- Sets where a derailleur's swing ends: its tip is the stop that a hardened steel lever runs against.
- It goes into an M4 × 0.7 thread in a 2 mm steel shelf. A nylon cover 2.7 mm thick lies on top and grips the thread, so that the setting stays.
- The tip must be adjustable down to 7.2 mm below the shelf's underside.
- A second screw stands beside it, 7.2 mm between axes, and both must be reached from above.
- A forced shift presses on the tip with about 800 N.
- Mechanics use whatever screwdriver is at hand, cross or flat.
- Outdoors, beside chromed parts; two in each product, 2,000,000 a year.

Cover, shelf and reach add up to 2.7 + 2 + 7.2 = 11.9 mm, so the thread is 12 mm long and the head just comes down to the cover at the last setting.

The head is a small pan, 5.5 mm across and 2.2 mm high, which leaves 1.7 mm between the two. It has a cross recess 1.4 mm deep with a slot 0.7 mm deep right across it, both 0.9 mm wide, so either screwdriver works.

At 800 N the M4 core sees about 100 MPa. That is little, but the tip takes repeated knocks from a hard lever and would mushroom if soft. So the screw is headed from 23MnB4 wire, thread rolled, hardened, and chromed like the parts round it.

CAD program (CadQuery, mm):

```python
"""Limit screw. M4, with a small pan head, cross recess and slot."""

import cadquery as cq

SCREW_L = 12


def stepped(head, *steps, edge=0.4):
    """A headed pin, its bearing face on z = 0 and its shank toward -z; head and steps as (diameter, length)."""
    pin = cq.Workplane("XY").circle(head[0] / 2).extrude(head[1]).edges(">Z").fillet(edge)
    z = 0
    for d, length in steps:
        pin = pin.union(cq.Workplane("XY", origin=(0, 0, z)).circle(d / 2).extrude(-length))
        z -= length
    return pin.edges("<Z").chamfer(0.3)


SCREW_HEAD, SCREW_EDGE, RECESS = (5.5, 2.2), 1.2, (3, 0.9, 1.4)

across_recess, width, depth = RECESS
top = cq.Workplane("XY", origin=(0, 0, SCREW_HEAD[1]))
cross = cq.Sketch().rect(across_recess, width).rect(width, across_recess).clean()

screw = (
    stepped(SCREW_HEAD, (4, SCREW_L), edge=SCREW_EDGE)
    .cut(top.placeSketch(cross).extrude(-depth))
    .cut(top.box(SCREW_HEAD[0] + 1, width, depth))
)

result = screw
```
